Where two sections of a robot arm plug together, a row of radial screws goes through the wall. Splashes that creep in there must not reach the cables inside.

- Socket: 94 mm across, 10 mm deep. On some sections its floor is only a ledge from 90 mm outward. On the others the floor is wide and meets the wall in a 1 mm fillet.
- Spigot: 93.9 mm across, 9 mm long, with a bore of 80 mm and 0.5 mm chamfers on both edges of its end. The screws' threads run right through its wall; sealing thread locker closes them.
- The shoulders must meet metal to metal, so the seal may not hold them apart.
- It is laid in by hand before the sections are joined, and must not shift as the spigot enters. At the foot of the arm the socket faces down and is lowered over the spigot.
- 7,500 a year.

The shoulders set a gap of 1 mm between spigot and floor, and the seal has to fill it without fighting the screws. Closed-cell foam 1.5 mm thick is squeezed by a third, with little force.

The ring is 93.6 mm outside, 0.2 mm clear of the socket's wall all round, so it finds its own place and can't slide sideways. But it lies loose, and would drop out of a socket that faces down: three small spots of contact adhesive must hold it to the floor. Inside it is 86 mm, which makes it 3.8 mm wide. Where the floor ends in a fillet, the ring's edge climbs it by 0.4 mm; the spigot still leaves the foam about 0.9 mm there.

On the narrow ledge it is pinched only from 90 mm to the spigot's chamfer at 92.9 mm, a band of about 1.4 mm. That is enough against splashes, but not against standing water. The rest hangs inward over the ledge and stays clear of the 80 mm cable passage.

It is a plain flat ring, die cut from sheet.

CAD program (build123d, mm):

```python
"""Large spigot gasket."""

from dataclasses import dataclass
from build123d import *

SPIGOT_FOAM = 1.5
SPIGOT_GAP = 1
LIP = 6  # the housing's skirt before the output bearing
HUB_PILOT = 3
NIP = 0.15  # the motor's case and each ring of the output bearing stand so far proud of their seats, so that the screws clamp them
RELIEF, LIP_SEAL = 0.5, 3  # room behind the flexspline, and width of the two seals on the rotor shaft
GEAR_WALL = 6.5
SNAP_RING, SNAP_GROOVE = (0.65, 1.7, 5), (0.7, 0.5)  # before the front bearing: the ring's thickness, width and gap, its groove's width and depth
MAGNET_OVER, LID = 0.5, 1.1  # the magnets beyond the stack, and the motor plate over the rear bearing
WAVE = 0.6
PRELOAD_SHEET = 0.3
ARMATURE = 1.5
BRAKE_STROKE = 0.15
BRAKE_DISC = 1.5
DISC_PLAY = 0.05
BRAKE_COVER = 1
BOARD_POST = 21
READER = (9.5, 20, 2.4)
READER_GAP = 0.5
RING_TRACK = 1.2
PLATE_SCREWS_AT = (60, 180, 300)


@dataclass(frozen=True)
class Size:
    """One size of joint."""
    name: str
    r: float  # barrel
    end: float  # port axis to the output end
    top: float  # port axis to the cap's top
    seam: float
    cap_wall: float
    cap_edge: float
    cap_disc: float
    port: float  # joint axis to the port's shoulder
    port_r: float
    ring: float  # housing's end to the next shoulder
    ring_r: float
    ring_screw: float
    ring_count: int
    ring_at: float  # shoulder to the row of screws
    spigot_r: float
    spigot: float
    port_bore_r: float
    bore_r: float  # behind the motor
    roller: tuple  # crossed roller bearing: bore, outside, width, rollers' circle, roller
    seal: tuple  # output's shaft seal: bore, outside
    retainer_r: float
    retainer_count: int
    gear: tuple  # strain wave set: outside, width, pitch circle, length, boss, boss bore, boss height
    screw: float
    spline_r: float
    spline_count: int
    flex_r: float
    flex_count: int
    flex_screw: float
    flange_r: float
    flange_count: int
    wall_back: float
    bearing: tuple  # rotor bearing: bore, outside, width, inner ring's outside
    motor: tuple  # outside, stack, end winding, air gap's diameter, rotor bore, bare rim
    case_r: float  # the motor's case
    room_r: float  # the housing round it
    neck_r: float  # behind the circular spline: the wave generator passes it
    ribs: tuple
    shaft: tuple  # front end, bore
    clip: tuple  # circlip: thickness, groove, lug, width, hole
    input_seal: int  # its bore; its outside is the rotor bearing's
    brake: tuple  # outside, height, pilot, bolt circle, screw, screw's length
    tube: tuple  # cable tube: outside, bore
    tube_bearing: tuple  # as the rotor bearing
    power: tuple  # the harness in the tube: its plug, its two wires' diameter
    coil: tuple  # its twist loop: inner and outer radius, and the radius of its clip
    guard_r: float  # the board's hole
    post_r: float
    encoder_r: float
    board_r: float
    cap_screw_r: float
    run_r: float  # where the wires pass the board
    ratio: int
    torque: tuple  # rated and peak, N m

    @property
    def lip_r(self): return self.r - 2
    @property
    def step_r(self): return self.r - 3.5
    @property
    def socket(self): return self.spigot + SPIGOT_GAP
    @property
    def rim_z(self): return -self.end - self.ring
    @property
    def roller_z(self): return -self.end + LIP
    @property
    def hub_z(self): return self.roller_z + HUB_PILOT + NIP
    @property
    def cup_z(self): return self.roller_z + self.roller[2] + 2.5
    @property
    def spline_z(self): return self.cup_z + self.gear[3]
    @property
    def case_z(self): return self.spline_z + GEAR_WALL
    @property
    def snap_z(self): return self.spline_z + RELIEF + LIP_SEAL
    @property
    def bearing_z(self): return self.snap_z + SNAP_RING[0]
    @property
    def boss_z(self): return self.snap_z + SNAP_GROOVE[0] + self.bearing[2] + 1
    @property
    def stack_z(self): return self.wall_back + 1 + self.motor[2]
    @property
    def shelf_z(self): return self.stack_z + self.motor[1] + self.motor[2] + 1
    @property
    def rear_bearing_z(self): return self.stack_z + self.motor[1] + MAGNET_OVER + 1
    @property
    def plate_z(self): return self.rear_bearing_z + self.bearing[2] + PRELOAD_SHEET + WAVE + LID
    @property
    def disc_z(self): return self.plate_z + self.brake[1] - BRAKE_COVER - DISC_PLAY - BRAKE_DISC
    @property
    def armature_z(self): return self.disc_z - BRAKE_STROKE - ARMATURE
    @property
    def ring_z(self): return self.plate_z + self.brake[1] + 0.5
    @property
    def deck_z(self): return self.ring_z + RING_TRACK + READER_GAP
    @property
    def rings_top(self): return self.deck_z + 2 * READER[2] + READER_GAP + RING_TRACK
    @property
    def board_z(self): return self.plate_z + BOARD_POST
    @property
    def rim_run_r(self): return (self.board_r + self.bore_r) / 2
    @property
    def plug_r(self): return self.run_r - 7


LARGE = Size("Large", r=53, end=58, top=66, seam=45, cap_wall=2.5, cap_edge=8, cap_disc=32, port=54, port_r=51, ring=12, ring_r=51.5, ring_screw=4, ring_count=10, ring_at=5.1,
             spigot_r=47, spigot=9, port_bore_r=40, bore_r=50, roller=(60, 90, 13, 74.2, 4.9), seal=(70, 78), retainer_r=48.1, retainer_count=12,
             gear=(85, 10, 63.5, 31.8, 40, 20, 3.5), screw=4, spline_r=37.5, spline_count=16, flex_r=15, flex_count=8, flex_screw=6, flange_r=24, flange_count=10,
             wall_back=3.5, bearing=(25, 37, 7, 28.8), motor=(70, 14, 5, 51, 40, 2), case_r=37.5, room_r=40, neck_r=33, ribs=(*PLATE_SCREWS_AT, 120, 240), shaft=(20, 17), clip=(1.2, 19, 4, 2.6, 2),
             input_seal=28, brake=(60, 10.5, 33, 54, 2.5, 10), tube=(15.875, 13), tube_bearing=(15, 21, 4, 16.8), power=("Harness", 2.2), coil=(15, 34, 36.5), guard_r=7,
             post_r=45.5, encoder_r=20, board_r=45, cap_screw_r=39, run_r=45, ratio=120, torque=(85, 157))


def spigot_gasket_radii(j):
    return j.spigot_r - 4, j.spigot_r - 0.2


def make_ring(inner, outer, high):
    with BuildPart() as ring:
        with BuildSketch():
            Circle(outer)
            Circle(inner, mode=Mode.SUBTRACT)
        extrude(amount=high)
    return ring.part


j = LARGE

result = make_ring(*spigot_gasket_radii(j), SPIGOT_FOAM)
```
